A rotary tiller is driven from a gear case in its middle. One shaft carries the last gear and drives a half rotor at each end.

Datum: middle of the case; everything is symmetrical, in mm.

- Gear: hub from -30 to 30, bore 45, keyway 14.
- Spacers: 3 wide, between hub and bearings.
- Bearings: taper roller 30208, bore 40, from 33 to 52.75.
- Seals: for a 40 shaft, from 54.5 to 64.5, with their own sleeves.
- Rotor hubs: bore 40.1, from 68 to 140, keyway 12. An M10 bolt crosses each at 87, square to the keyway.
- Load: 720 Nm, which a stone may put on one side alone. The blade force is then 3.2 kN, at the inner disc's blade tips up to 208 from the middle.
- 301 rpm, with shocks. Mud outside, oil inside. 200 a year.

Either end may have to carry the full 720 Nm. The weak place is the 40 mm end where the bolt crosses it. Taking out a 10.5 mm hole leaves 720,000/(π × 40³/16 − 10.5 × 40²/6) = 74 MPa of shear, before the key seat and notches add theirs. The blade force, with no help counted from the rotor's outer bearing, bends the shaft at the outer face of the case bearing with 497 Nm, or 79 MPa. With stones in the soil I want a wide margin, so I use 42CrMo4.

It is turned, its key seats are milled and its seats ground. The middle is 45 mm for the gear, exactly as long as the hub. From there it steps down to 40 mm, so gear, spacers and bearings all go on from the ends.

The end key seats run from 71 to 134 mm. Under full torque each takes 36 kN on 51 mm of straight flank, which is 4.08 mm deep at the edge of the round shaft, and bears at about 173 MPa. 42CrMo4 stands that well. The shaft stops at 136 mm, inside the hubs.

CAD program (build123d, mm):

```python
"""Rotor shaft."""

from math import acos, atan2, cos, degrees, dist, radians, sin, tan
from build123d import *

CUT = Mode.SUBTRACT
SIDES = (-1, 1)  # left, right
KEY = {6: (6, 3.5, 2.8), 8: (7, 4, 3.3), 10: (8, 5, 3.3), 12: (8, 5, 3.3), 14: (9, 5.5, 3.8)}  # DIN 6885: height, depth in shaft, depth in hub
TIGHT, SLIP = 0.01, -0.03  # on a shaft's diameter: a bearing seat (k6), a sliding seat


def polar(r, angle, about=(0, 0)):
    return (about[0] + r * cos(radians(angle)), about[1] + r * sin(radians(angle)))


def heading(a, b):
    return degrees(atan2(b[1] - a[1], b[0] - a[0]))


def outline(points, radius=0):
    """A closed outline; a third number rounds that corner."""
    flat = [Vector(p[0], p[1]) for p in points]
    corners = []
    for k, p in enumerate(points):
        r = p[2] if len(p) > 2 else radius
        u, v = (flat[k - 1] - flat[k]).normalized(), (flat[(k + 1) % len(flat)] - flat[k]).normalized()
        half = radians(u.get_angle(v)) / 2
        a, b = flat[k] + u * (r / tan(half)), flat[k] + v * (r / tan(half))
        corners.append((a, flat[k] + (u + v).normalized() * (r / sin(half) - r) if r else None, b))
    return closed(corners)


def closed(corners):
    """A face bounded by arcs (start, middle, end) and the lines between them."""
    edges = []
    for (a, middle, b), (c, _, _) in zip(corners, corners[1:] + corners[:1]):
        if middle is not None:
            edges.append(Edge.make_three_point_arc(a, middle, b))
        if (Vector(b) - Vector(c)).length > 1e-6:
            edges.append(Edge.make_line(b, c))
    face = Face(Wire(edges))
    return face if face.normal_at().Z > 0 else -face


def wraps(wheels):
    """For wheels (centre, radius) in anticlockwise order: the angles at which a taut band meets and leaves each."""
    leave = [heading(a, b) - degrees(acos((ra - rb) / dist(a, b))) for (a, ra), (b, rb) in zip(wheels, [*wheels[1:], wheels[0]])]
    return [(leave[k - 1], leave[k - 1] + (leave[k] - leave[k - 1]) % 360) for k in range(len(wheels))]


def hull(wheels, grow=0):
    """The outline of a taut band round the wheels."""
    return closed([tuple(polar(r + grow, t, c) for t in (a, (a + b) / 2, b)) for (c, r), (a, b) in zip(wheels, wraps(wheels))])


def slab(face, z0, z1, mode=Mode.ADD, on=Plane.XY):
    """Extrudes a sketch between two heights."""
    extrude(on.offset(z0) * face, z1 - z0, dir=on.z_dir, mode=mode)


def rounds(d, z0, z1, at=((0, 0),), mode=Mode.ADD, on=Plane.XY):
    """Round bosses."""
    add([Solid.make_cylinder(d / 2, z1 - z0, Plane(on.from_local_coords((*p, z0)), on.x_dir, on.z_dir)) for p in at], mode=mode)


def holes(d, z0, z1, at=((0, 0),), on=Plane.XY):
    rounds(d, z0, z1, at, CUT, on)


def turned(profile, mode=Mode.ADD, at=((0, 0),), on=Plane.XY):
    """Revolves a profile of (diameter, z); a third number chamfers that corner."""
    flat, points = [Vector(p[0] / 2, p[1]) for p in profile], []
    for k, p in enumerate(profile):
        ends = [flat[k] + (flat[n] - flat[k]).normalized() * p[2] for n in (k - 1, (k + 1) % len(flat))] if len(p) > 2 else [flat[k]]
        points += [(q.X, q.Y) for q in ends]
    solid = Solid.revolve(Plane.XZ * outline(points), 360, Axis.Z)
    add([on.location * Pos(*p) * solid for p in at], mode=mode)


def stepped(start, *steps):
    """A shaft from z = start through steps (diameter, end), every outer corner chamfered."""
    profile, z = [(0, start)], start
    for k, (d, end) in enumerate(steps):
        before, after = steps[k - 1][0] if k else 0, steps[k + 1][0] if k + 1 < len(steps) else 0
        profile += [(d, at, 1 if not other else 0.5) if d > other + 1 else (d, at) for at, other in ((z, before), (end, after))]
        z = end
    turned(profile + [(0, z)])


def slot(a, b, width):
    return hull([(a, width / 2), (b, width / 2)])


def key_seat(d, width, z0, z1):
    """A round-ended key seat on the +x side of a shaft."""
    slab(slot((0, z0 + width / 2), (0, z1 - width / 2), width), d / 2 - KEY[width][1], d / 2 + 1, CUT, Plane.YZ)


ROTOR_KEYS = [(40, 12, -134, -71), (45, 14, -28, 28), (40, 12, 71, 134)]
CROSS_BOLT_X = 87
ROTOR_LANDS = [(40 + SLIP, -136, -53), (40 + SLIP, 53, 136)]

land, seat, end = ROTOR_LANDS[1]
with BuildPart() as shaft:
    stepped(-end, (land, -seat), (40 + TIGHT, -30), (45 + SLIP, 30), (40 + TIGHT, seat), (land, end))
    for key in ROTOR_KEYS:
        key_seat(*key)
    holes(10.5, -21, 21, [(0, s * CROSS_BOLT_X) for s in SIDES], Plane.XZ)

result = shaft.part
```
